We need a lid for the battery window in an industrial arm's rear connector panel. The user opens it about once a year to change three cells.

Take the window's middle as datum. The window is 45 mm wide and 64 high, in a flat, white-painted aluminium panel 4 mm thick. The panel has two M3 threads on the vertical centreline, 35.25 mm above and below the datum.

Neighbours on the panel: a socket begins 27.5 mm to the right, screw heads 30 mm to the left, an air fitting's nut 41 mm above and a signal socket 49 mm below.

The lid carries no load but a hand's push. It must keep out a 1 mm wire (IP40). Indoor factory air. 1,500 a year.

The lid only has to cover a window and survive handling, so a flat sheet does. I take 2 mm 5052 aluminium, cut by laser and painted like the panel around it. There is no tool to pay for.

At 53 × 78 mm it overlaps the window by 4 mm at the sides and 7 mm at the ends, where the screws need the room. That leaves 1 mm to the socket on the right and about 2 mm to the nut above.

Two 3.4 mm holes clear the M3 screws. They leave 2 mm of metal to the lid's ends, and a 5.7 mm button head stays inside the edge. The corners are rounded to 4 mm for the fingers.

CAD program (CadQuery, mm):

```python
"""Battery lid, lying on z = 0. The window's middle is at x = -23, y = 107.5; seen from outside, x points right and y up."""

import cadquery as cq


def grid(us, vs):
    return [(u, v) for u in us for v in vs]


def pair(middle, pitch):
    return middle - pitch / 2, middle + pitch / 2


CLEAR = {2: 2.4, 3: 3.4, 4: 4.5, 5: 5.5, 6: 6.6}  # ISO 273
BOARD_AT = (-23, 103)
CELL_ROWS = [4.5 + 21.5 * k for k in (-1, 0, 1)]  # heights of the three cells, from the middle of the circuit board that holds them behind the window
BATTERY_AT = (BOARD_AT[0], BOARD_AT[1] + CELL_ROWS[1])
BATTERY_LID = (53, 78)
BATTERY_LID_SCREWS = grid([BATTERY_AT[0]], pair(BATTERY_AT[1], 70.5))
LID_T = 2

result = (
    cq.Workplane("XY")
    .moveTo(*BATTERY_AT)
    .rect(*BATTERY_LID)
    .extrude(LID_T)
    .edges("|Z")
    .fillet(4)
    .faces(">Z")
    .workplane(origin=(0, 0, 0))
    .pushPoints(BATTERY_LID_SCREWS)
    .hole(CLEAR[3])
)
```
